Three sprung contacts in a mains connector need a closed box before soft plastic is injected round them at about 20 MPa. This is the half below the joint, z = 0. The connector's face is x = 0.

- Pins, 2 x 4 mm, enter at (y, z) = (±7, -2) and (0, 2), up to 0.2 mm off centre.
- Contacts: 3.5 mm wide, 4.0 mm at the spread tips, from x = 6.7 to 18.5. The outer two reach from z = -4.2 to 1.0, the middle one from -1.0 to 4.2. Their channels start at x = 15.3. Behind each, a tail 3.5 mm wide, within 1.0 mm of the joint, narrows to the crimp at x = 20.5. Each must float a little, and take 50 N of push or pull.
- Crimps, 2.05 mm across, lie on the joint from x = 20.5 to 24; cores, 2.2 mm across, from x = 24.5.
- The upper half is a plate 19.2 mm wide and 2.6 mm thick. It brings four 1.5 mm pegs, at (3.2, ±2.7) and (23.5, ±3.5), and two tongues, 10.5 x 1.8 x 1 mm, centred on (10, ±3.5). The pegs are staked under this half, with heads 2.6 mm across and 0.7 mm high.
- Room: x = 1 to 27, 21 mm wide, 7 mm below the joint.
- V-0. 500,000 a year.

Melt pressure decides this part. It is injection moulded in PBT-GF30 V-0, with 1.5 mm walls over the main pockets. Across a 3.8 mm pocket, 20 MPa gives 20 x 3.8² / (2 x 1.5²) = 64 MPa. The outer side walls bear more: 4.4 mm tall, fixed at the foot and propped at the joint, they reach 0.75 x 20 x 4.4² / 1.5² = 129 MPa. PBT-GF30 V-0 stands about 190 MPa in bending at room temperature, and less as the melt warms it, so these walls set the limit on the melt pressure. Start the first shots at half of it, and saw one open before raising it. Beside the spread tips the wall thins to 1.1 mm, and round the narrower windows to about 1 mm. At 1.1 mm the side wall's sum would give 0.75 x 20 x 4.4² / 1.1² = 240 MPa, more than the PBT stands. But this stretch is only 1.6 mm long, and hung from the end wall in front of it alone, it would bear 3 x 20 x 1.6² / 1.1² = 127 MPa. The thicker wall behind leans on it too, so look here first for cracks in the sawn shot.

All pockets open at the joint, so a two-plate mould without slides does. Windows 2.6 mm wide leave a pin 0.3 mm a side. The outer pockets end at x = 18.65, which takes the push of those contacts; the middle one's shallow pocket starts at x = 15.2 and takes its pull.

Against the melt, rims 0.8 mm thick rise past the joint on both sides and enclose the upper plate. They also prop the side walls on it. Behind the crimps, half-round throats of 2.0 mm squeeze the 2.2 mm cores over 1.5 mm. Grooves fit the tongues with 0.02 mm of play, and the peg holes are 1.7 mm across, so the tongues and rims locate the halves, not the pegs.

CAD program (CadQuery, mm):

```python
"""Lower housing."""

import cadquery as cq

DRAFT, SLIDE_DRAFT, EDGE, PLAY = 1, 0.5, 0.5, 0.1
POLE_PITCH, EARTH_OFFSET = 14, 4
POLE_Z = EARTH_OFFSET / 2
PLUG_POLES = {"line": (POLE_PITCH / 2, -POLE_Z), "neutral": (-POLE_PITCH / 2, -POLE_Z), "earth": (0, POLE_Z)}
CONNECTOR_POLES = {pole: (-y, z) for pole, (y, z) in PLUG_POLES.items()}
CORE_D = 2.2
CRIMP_L = 3.5
CHANNEL_W = 3.5
BOX_X, BOX_END, CRIMP_X = 15.3, 18.5, 20.5
CRIMP_D = 2.05  # across a contact's crimp
CONTACT_END = CRIMP_X + CRIMP_L
HOUSING_X, HOUSING_END, WALL, CLEAR = 1.5, 26, 1.5, 0.15
WINDOW_W, WINDOW_H, WINDOW_WALL, WINDOW_END, FLARE_W, FLARE_END = 2.6, 4.8, 1, 6.4, 4.6, 8
POCKET_W = CHANNEL_W + 2 * CLEAR
DEEP, SHALLOW, BED = WINDOW_H / 2 + POLE_Z, WINDOW_H / 2 - POLE_Z, CRIMP_D / 2 + PLAY
POCKETS = (  # from, to, width, depth on the pin's side of the joint, depth on the other side
    (0, BOX_X, WINDOW_W, DEEP, SHALLOW),
    (WINDOW_END, FLARE_END, FLARE_W, DEEP, 0),
    (WINDOW_END, BOX_END + CLEAR, POCKET_W, DEEP, 0),
    (BOX_X - PLAY, CRIMP_X, POCKET_W, BED, BED),
    (BOX_END, CONTACT_END + 2 * CLEAR, CRIMP_D + 2 * CLEAR, BED, BED),
)
THROAT_D = CORE_D - 2 * PLAY  # behind each crimp the halves squeeze the core's insulation, which shuts the melt out
PLATE_T, PLATE_W, TUNNEL_R = BED + WALL, POLE_PITCH + POCKET_W + 2 * WALL, 1.2
RIM_T, RIM_LEAD = 0.8, 0.3  # the lower half's rims cover the joint, and prop its side walls on the upper half
TONGUE_X, TONGUE_L, TONGUE_W, TONGUE_H, TONGUE_PLAY = 10, 10.5, 1.8, 1, 0.02  # a tongue between the poles carries that load back into the lower half
PEG_D = 1.5
PEGS = [(x, side * y) for x, y in ((3.2, 2.7), (23.5, 3.5)) for side in (-1, 1)]


def block(start, end, y, width, depth, taper):
    """A drafted block that hangs down from the joint."""
    return (
        cq.Workplane("XY")
        .moveTo(start, y)
        .rect(end - start, width, centered=(False, True))
        .extrude(-depth, taper=taper)
    )


def housing_outside():
    """A plate with a tunnel over each pin on its side of the joint. The upper plate lies between the lower one's rims."""
    body = block(HOUSING_X, HOUSING_END, 0, PLATE_W, PLATE_T, DRAFT)
    out, inside = PLATE_W / 2, PLATE_W / 2 - RIM_T
    rim = (
        cq.Workplane("YZ", origin=(HOUSING_X, 0, 0))
        .polyline([(inside, 0), (out, 0), (out, PLATE_T), (inside + RIM_LEAD, PLATE_T), (inside, PLATE_T - RIM_LEAD)])
        .close()
        .extrude(HOUSING_END - HOUSING_X)
    )
    body = body.union(rim).union(rim.mirror("XZ"))
    for y in [y for y, z in CONNECTOR_POLES.values() if z < 0]:
        tunnel = (
            block(WINDOW_END - WALL, BOX_END + CLEAR + WALL, y, POCKET_W + 2 * WALL, DEEP + WALL, DRAFT)
            .faces("<Z")
            .edges("<Y or >Y")
            .fillet(TUNNEL_R)
        )
        window = block(HOUSING_X, WINDOW_END, y, WINDOW_W + 2 * WINDOW_WALL, DEEP + WINDOW_WALL, DRAFT)
        body = body.union(tunnel).union(window)
    return body


def tongues(play=0):
    outline = cq.Sketch().rect(TONGUE_L + 2 * play, TONGUE_W + 2 * play).vertices().fillet(EDGE)
    return (
        cq.Workplane("XY")
        .pushPoints([(TONGUE_X, -POLE_PITCH / 4), (TONGUE_X, POLE_PITCH / 4)])
        .placeSketch(outline)
        .extrude(-TONGUE_H - play, taper=SLIDE_DRAFT)
    )


part = housing_outside()
for y, z in CONNECTOR_POLES.values():
    for start, end, width, deep, shallow in POCKETS:
        depth = deep if z < 0 else shallow
        if depth:
            part = part.cut(block(start, end, y, width, depth, SLIDE_DRAFT))
    throat = cq.Workplane("YZ", origin=(CONTACT_END, y, 0)).circle(THROAT_D / 2).extrude(HOUSING_END - CONTACT_END)
    part = part.cut(throat)

part = part.cut(tongues(TONGUE_PLAY))
result = part.pushPoints(PEGS).hole(PEG_D + 2 * PLAY)
```
